A heat sink lies loose on the roof of a module cage and must be pressed down on each module that slides in beneath it, with 5 to 15 N, and be removable without harm to the cage. The sink is 14 wide; its base is 1 thick, rises 0.35 with a usual module and 0.5 with the tallest, and has two clear lanes across it, from 7.1 to 10.4 mm before and behind its middle, between pins that stand 5.5 above the roof. The cage is 14.5 wide, and each side wall has two catches 10.25 either side of the same middle, 2.3 wide and 0.3 high, with square lower edges 2.85 below the roof, and stops 4.3 below the roof. Yearly need: 200,000, for use at -40 to 85 °C.

The two lanes suggest the layout: a bar through each, joined by a rail along either wall. Each bar rises over the edge of the sink and dips to its middle. Left free it would dip 0.25 below the base's top, so it already presses with the port empty, and a usual module adds 0.35.

For the pair of bars, 1.8 wide and 0.2 thick, the beam formula gives 7 N/mm with hinged ends and 27 with clamped ones. I estimate 9.5 N with a usual module and 12 with the tallest, to be tested.

That asks for hard stainless spring strip, 301, with inside radii of 0.8 so that it doesn't crack. It is cut and overbent in a progressive die, its windows are pierced afterwards, and it is passivated. The four windows, 2.6 x 2, snap over the catches, whose square edges hold the pull. Upright tabs on the rails guide the sink, and a flared tab in the middle of each rail gives a tool a place to pry.

The part in CadQuery (millimetres):

```python
"""Clip.

x runs along the cage and z up. The origin lies under the sink's middle, level with the cage's underside, 9.45 below its roof.
"""

from math import tan
import cadquery as cq

T = 0.25
PORT_W = 14
PORT_H = 8.95
HALF_W = PORT_W / 2 + T
HEIGHT = PORT_H + 2 * T
NEAR, FAR = -1, 1
RELIEF = 0.3
SMALL_R = 0.2
CORNER_R = 0.5
BASE = 1
CLIP_T, CLIP_R, CLIP_L, RAIL_Z = 0.2, 0.8, 26, (5.65, 9.4)
BAR_X, BAR_W, BAR_TOP, BAR_KNEE, BAR_FOOT = 8.3, 1.8, 11.9, 5, 1.2
PRELOAD = 0.25  # the bars are drawn free, this far into the sink's base
GUIDE_X, GUIDE_TOP = (2.6, 6), 10.8
PRY_W, PRY_SLOT_Z, PRY_ROOT, PRY_KNEE, PRY_FLARE = 4, 7.5, 7.8, 8.2, 0.5
CLIP_WINDOW_X, CLIP_WINDOW_Z, CLIP_WINDOW = (-10.25, 10.25), 7.6, (2.6, 2)


def mirrored(half):
    """The points of a symmetric outline or path, from those on its +u side."""
    return half + [(-u, *rest) for u, *rest in reversed(half)]


def outline(workplane, corners):
    """A closed outline from its corners (u, v, radius)."""
    points, rounds = [cq.Vector(u, v) for u, v, _ in corners], []
    for before, p, after, (*_, r) in zip(points[-1:] + points, points, points[1:] + points[:1], corners):
        a, b = (p - before).normalized(), (after - p).normalized()
        reach = r * tan(a.getAngle(b) / 2) if r else 0
        rounds.append((p - a * reach, p + b * reach, r))
    start = rounds[-1][1]
    workplane = workplane.moveTo(start.x, start.y)
    for begin, end, r in rounds:
        workplane = workplane.lineTo(begin.x, begin.y)
        if r:
            workplane = workplane.tangentArcPoint((end.x, end.y), relative=False)
    return workplane.close()


def plate(plane, corners, thickness):
    """Flat sheet whose middle lies in the plane."""
    return outline(cq.Workplane(plane).workplane(offset=-thickness / 2), corners).extrude(thickness)


def bent(path, width, radii, thickness=CLIP_T):
    """Bent sheet whose middle follows the path, with an inside radius at each corner."""
    points = [cq.Vector(*p) for p in path]
    ways = [(b - a).normalized() for a, b in zip(points, points[1:])]
    left, right = [], []
    for p, a, b, r in zip(points, ways[:1] + ways, ways + ways[-1:], [0, *radii, 0]):
        mitre = cq.Vector(-a.y - b.y, a.x + b.x) * (thickness / 2 / (1 + a.dot(b)))
        for skin, hand in ((left, 1), (right, -1)):
            corner = p + mitre * hand
            skin.append((corner.x, corner.y, r + thickness * (a.cross(b).z * hand < 0)))
    return plate("YZ", right + left[::-1], width)


def clip_section(foot, width):
    """Up one rail, across in a dip that presses on the sink's base, and down the other."""
    y, top, dip = HALF_W + CLIP_T / 2, BAR_TOP - CLIP_T / 2, HEIGHT + BASE - PRELOAD + CLIP_T / 2
    return bent(mirrored([(y, foot), (y, top), (BAR_KNEE, top), (BAR_FOOT, dip)]), width, [CLIP_R] * 6)


def clip_sheet():
    """The clip as formed, before its windows are pierced."""
    (low, top), (g0, g1) = RAIL_Z, GUIDE_X
    y, b0, b1, root = HALF_W + CLIP_T / 2, BAR_X - BAR_W / 2, BAR_X + BAR_W / 2, HEIGHT + BASE
    rail = mirrored([(CLIP_L / 2, low, CORNER_R), (CLIP_L / 2, top, CORNER_R), (b1, top, RELIEF), (b1, root, 0), (b0, root, 0),
                     (b0, top, CORNER_R), (g1, top, CORNER_R), (g1, GUIDE_TOP, SMALL_R), (g0, GUIDE_TOP, SMALL_R),
                     (g0, PRY_SLOT_Z, SMALL_R), (PRY_W / 2, PRY_SLOT_Z, SMALL_R), (PRY_W / 2, PRY_ROOT, 0)])
    bar = clip_section(root, BAR_W)
    clip = bar.translate((-BAR_X, 0, 0)).union(bar.translate((BAR_X, 0, 0)))
    # Rails, each with two tabs that guide the sink and a flared one to pry it off by
    for side in (NEAR, FAR):
        clip = clip.union(plate("XZ", rail, CLIP_T).translate((0, side * y, 0)))
        clip = clip.union(bent([(side * y, PRY_ROOT), (side * y, PRY_KNEE), (side * (y + PRY_FLARE), top)], PRY_W, [CLIP_R]))
    return clip


windows = (
    cq.Workplane("XY", origin=(0, 0, CLIP_WINDOW_Z))
    .pushPoints([(x, 0) for x in CLIP_WINDOW_X])
    .box(CLIP_WINDOW[0], 2 * PORT_W, CLIP_WINDOW[1])
    .edges("|Y")
    .fillet(SMALL_R)
)

result = clip_sheet().cut(windows)
```
